- Compound gear: takes the motor's drive in a mini servo and passes it to the next wheel.
- Turns on a fixed 1.4 mm pin, whose boss is 3.2 mm across. The boss's top is the datum and carries the gear. The deck lies at −1.4.
- Driven by a brass pinion: 7 teeth, module 0.3, 20°, shift 0.5, 6.6 mm away, from −1.55 to −0.35. Ratio 5.3:1.
- Drives a wheel of 39 teeth, module 0.3, 20°, shift −0.1, 7.3 mm away, from 1.05 to 2.45. Ratio 4.3:1.
- Another gear's underside is at 2.65.
- Free room over the deck: 11.8 mm across.
- Motor: 2 mN·m at stall, up to 20,000 rpm. Greased, sometimes damp.
- 200,000 a year.

The driving pinion lies below the boss's top, yet the bore has to run above it. So I make the gear a cup: a 6 mm hollow, 1.3 mm deep, drops over the boss, and the wheel hangs around it at the pinion's level.

The brass pinion's teeth push with only 2 / 1.05 = 1.9 N, so a 0.8 mm face is enough. Plain PA6 runs quietly and spares the brass, which glass fibres would scratch.

The wheel has 37 teeth and is 11.4 mm across, leaving 0.2 mm around it for swelling. The upper pinion has nine. Its root leaves just under 0.4 mm of wall over the 1.45 mm bore, and its teeth carry about 7 N at stall, so that is the part to test when damp.

A 0.75 mm web closes the cup. Three gates inside the cup fill it evenly and stay off the thrust face.

The model, in CadQuery:

```python
"""First gear. z = 0 is the wheel's underside, 1.25 below the boss's top, with 0.05 of play under the thrust face.

WHEEL_H and MIDDLE_BOSS_H count from the bottom of the servo's case, 18.4 below the boss's top."""

import math
import cadquery as cq

INNER_R = 0.3
PLAY = 0.05
LEAD_IN = 0.15
MODULES, PRESSURE_ANGLES = (0.3, 0.3, 0.4, 0.5), (20, 20, 25, 25)
PINION_ADDENDUM, WHEEL_ADDENDUM, TIP_CLEARANCE = 0.85, 1, 0.25  # in modules
BACKLASH = (0.02, 0.02, 0.02, 0.025)
PINION_TEETH, PINION_SHIFTS = (7, 9, 8, 9), (0.5, 0.45, 0.38, 0.3)
WHEEL_TEETH, WHEEL_SHIFTS = (37, 39, 28, 23), (-0.55, -0.1, -0.12, -0.09)
WHEEL_FACES = (0.8, 1.4, 2.2, 3.85)
WHEEL_H = (17.15, 19.45, 21.05, 23.45)  # the wheels' undersides
WEB = 0.75
CUP_BORE, CUP_D = 6, 7.6  # the hollow over the pin's boss, and the cup's outside
MIDDLE_PIN_D = 1.4
BORE_PLAY = 0.05
MIDDLE_BOSS_H = 18.4


def gear_outline(stage, teeth, shift, addendum, dedendum, turn=0.0):
    """An involute spur gear with round roots; its first tooth stands turn degrees from +x."""
    module, angle = MODULES[stage], math.radians(PRESSURE_ANGLES[stage])
    pitch = module * teeth / 2
    base, root, tip = pitch * math.cos(angle), pitch - module * (dedendum - shift), pitch + module * (addendum + shift)
    foot = root + module / 4
    start = max(foot, base)

    def flank(r, side, middle):
        roll = math.acos(min(base / r, 1))
        half = (math.pi / 2 + 2 * shift * math.tan(angle) - BACKLASH[stage] / module) / teeth + math.tan(angle) - angle - math.tan(roll) + roll
        a = math.radians(middle) + side * half
        return r * math.cos(a), r * math.sin(a)

    radii, step = [start + (tip - start) * (k / 4) ** 1.5 for k in range(5)], 360 / teeth
    gear = cq.Workplane("XY").moveTo(*flank(foot, -1, turn))
    for middle in (turn + k * step for k in range(teeth)):
        if foot < start:
            gear = gear.lineTo(*flank(start, -1, middle))
        gear = gear.spline([flank(r, -1, middle) for r in radii[1:]], includeCurrent=True)
        gear = gear.threePointArc(flank(tip, 0, middle), flank(tip, 1, middle))
        gear = gear.spline([flank(r, 1, middle) for r in radii[-2::-1]], includeCurrent=True)
        if foot < start:
            gear = gear.lineTo(*flank(foot, 1, middle))
        gear = gear.threePointArc(flank(root, 0, middle + step / 2), flank(foot, -1, middle + step))
    return gear.close()


def pinion_outline(stage):
    return gear_outline(stage, PINION_TEETH[stage], PINION_SHIFTS[stage], PINION_ADDENDUM, WHEEL_ADDENDUM + TIP_CLEARANCE)


def wheel_outline(stage):
    """A wheel with a gap toward -x, and toward +x too if its teeth are even."""
    teeth = WHEEL_TEETH[stage]
    return gear_outline(stage, teeth, WHEEL_SHIFTS[stage], WHEEL_ADDENDUM, PINION_ADDENDUM + TIP_CLEARANCE, 180 + 180 / teeth)


def gear_bore(pin, low, high):
    """The running bore on a pin, led in at its lower end."""
    r = (pin + BORE_PLAY) / 2
    return (
        cq.Workplane("XZ")
        .polyline([(0, low), (r + LEAD_IN, low), (r, low + LEAD_IN), (r, high), (0, high)])
        .close()
        .revolve(360, (0, 0), (0, 1))
    )


hollow, height = MIDDLE_BOSS_H + PLAY - WHEEL_H[0], WHEEL_H[2] - PLAY - WHEEL_H[0]
cup = cq.Workplane("XY").circle(CUP_D / 2).extrude(hollow + WEB).faces(">Z").edges().fillet(WEB / 2)
cup_bore = cq.Workplane("XY").circle(CUP_BORE / 2).extrude(hollow).faces(">Z").edges().fillet(INNER_R)

result = (
    wheel_outline(0)
    .extrude(WHEEL_FACES[0])
    .union(cup)
    .union(pinion_outline(1).extrude(height))
    .cut(cup_bore)
    .cut(gear_bore(MIDDLE_PIN_D, hollow, height))
)
```
